- Upright front wall of a disk drive's chassis; holds the front panel and two small boards, and admits cooling air.
- Datum: mid-width and underside of the drive; (right, up) in mm, seen from the front.
- Deck: a steel channel, floor top at 2, 208 between its sides, sides 50 high; joined for good.
- Behind, a steel angle joins it at -78 to -63 across, 65 to 215 up.
- Cover: rests on the wall at height 259, and its lips lap at most the outer 7 of the front face.
- Front panel: four M4 screws from the front at (-55, 28), (-5, 28), (-55, 232), (-5, 232).
- Air: at least 3,500 mm² open, within 58 × 180 centred on (-30, 130).
- Display board behind: M3 fixings at (-59, 209) and (-1, 209); its 40 × 20 face must be seen.
- Button board in front: M3 fixings at (78, 143) and (78, 241); its cable passes back at (90, 180).
- 4,000 a year.

The wall has to join a deck, support a cover and hold screws in thin metal, so I make it from 2 mm DC01 steel, laser cut and bent.

All four edges turn backward, which leaves the front face flat for panel and cover lips. The side flanges are 12 mm deep and 208 mm over their outer faces, so they fit between the deck's sides. Their bends leave only 8 mm flat, too narrow for the 7 mm spots that 2 mm sheet needs, so a 20 mm fillet weld along each one's rear edge joins it to the deck's side. The bottom flange is 18 mm deep and lies on the deck's floor, where its 14 mm of flat takes the spot welds. The top one is 12 mm deep, and the cover rests on it.

Sixteen slots of 52 × 5 mm at 9 mm pitch give 4,070 mm² of inlet and leave 4 mm bars between them. A 40 × 20 mm window shows the display, and a 12 × 30 mm opening passes the button board's cable.

Holes of 5.4 mm take self-clinching M4 nuts and holes of 4.2 mm take M3 standoffs, so nothing needs a loose nut behind the wall. Zinc plating follows welding.

CAD program (FreeCAD, mm):

```python
"""Front wall, drawn lying on its back: x is right and y is up in the drive, and the front face is at z = 0."""

import math

import FreeCAD as App
import Part
from FreeCAD import Vector

T = 2
DECK_W = 212
WALL_TOP, WALL_LIP, WELD_LAP = 259, 12, 18
CLINCH = {3: (4.2, 6.3, 1.5), 4: (5.4, 7.9, 2), 6: (8.7, 11, 4)}  # self-clinching nuts: hole, body, height
PANEL_H = 260
WELL_Y = -30
PANEL_SCREWS = [(WELL_Y + u, v) for u in (-25, 25) for v in (-102, 102)]
KEY_Y = 78
KEY_Z = 192
DISPLAY_AT = (WELL_Y, 209)
DISPLAY_HOLES = [(-29, 0), (29, 0)]
OPERATOR_HOLES = [(0, -49), (0, 49)]
OPERATOR_HEADER = (12, -12)


def about(middle, points):
    return [(middle[0] + u, middle[1] + v) for u, v in points]


def drill(points, d):
    """Tools for holes through the sheet."""
    return [Part.makeCylinder(d / 2, T, Vector(x, y, -T)) for x, y in points]


def pocket(at, width, height, radius):
    """Tool for a rounded rectangular opening through the sheet."""
    box = Part.makeBox(width, height, T, Vector(at[0] - width / 2, at[1] - height / 2, -T))
    upright = [e for e in box.Edges if abs(e.tangentAt(e.FirstParameter).z) > 0.9]
    return box.makeFillet(radius, upright)


def slot(at, length, d):
    """Tool for a slot along x through the sheet."""
    x, y = at
    r = d / 2
    u = length / 2 - r
    a, b = Vector(x - u, y - r, -T), Vector(x + u, y - r, -T)
    c, e = Vector(x + u, y + r, -T), Vector(x - u, y + r, -T)
    outline = Part.Wire([
        Part.LineSegment(a, b).toShape(),
        Part.Arc(b, Vector(x + u + r, y, -T), c).toShape(),
        Part.LineSegment(c, e).toShape(),
        Part.Arc(e, Vector(x - u - r, y, -T), a).toShape(),
    ])
    return Part.Face(outline).extrude(Vector(0, 0, T))


def bent(start, across, along, low, high, low_lip, high_lip, length):
    """Sheet with a flange down at each end, seen along the axis; the inside radius is one thickness."""
    r = 2 * T

    def at(u, v):
        return start + across * u + Vector(0, 0, v)

    def line(a, b):
        return Part.LineSegment(at(*a), at(*b)).toShape()

    def bend(u, side, radius):
        m = radius * math.sqrt(0.5)
        return Part.Arc(at(u + side * radius, -r), at(u + side * m, m - r), at(u, radius - r)).toShape()

    profile = Part.Wire([
        line((low, -low_lip), (low, -r)),
        bend(low + r, -1, r),
        line((low + r, 0), (high - r, 0)),
        bend(high - r, 1, r),
        line((high, -r), (high, -high_lip)),
        line((high, -high_lip), (high - T, -high_lip)),
        line((high - T, -high_lip), (high - T, -r)),
        bend(high - r, 1, T),
        line((high - r, -T), (low + r, -T)),
        bend(low + r, -1, T),
        line((low + T, -r), (low + T, -low_lip)),
        line((low + T, -low_lip), (low, -low_lip)),
    ])
    return Part.Face(profile).extrude(along * length)


left, right = T - DECK_W / 2, DECK_W / 2 - T
side_bottom, side_top = 3 * T + 1, WALL_TOP - 2 * T - 1
relief = 2 * T + 1

X, Y = Vector(1, 0, 0), Vector(0, 1, 0)
sides = bent(
    Vector(0, side_bottom, 0), X, Y,
    left, right, WALL_LIP, WALL_LIP, side_top - side_bottom,
)
ends = bent(
    Vector(left + relief, 0, 0), Y, X,
    T, WALL_TOP, WELD_LAP, WALL_LIP, right - left - 2 * relief,
)

# air inlet
inlet = [slot((WELL_Y, 116 + 9 * (i - 7.5)), 52, 5) for i in range(16)]

openings = (
    inlet
    + [pocket(DISPLAY_AT, 40, 20, 2)]
    + [pocket(about((KEY_Y, KEY_Z), [OPERATOR_HEADER])[0], 12, 30, 2)]
    + drill(about((0, PANEL_H / 2), PANEL_SCREWS), CLINCH[4][0])
    + drill(about(DISPLAY_AT, DISPLAY_HOLES) + about((KEY_Y, KEY_Z), OPERATOR_HOLES), 4.2)
)
wall = sides.fuse(ends).removeSplitter().cut(Part.makeCompound(openings))

result = wall
Part.show(result)
```
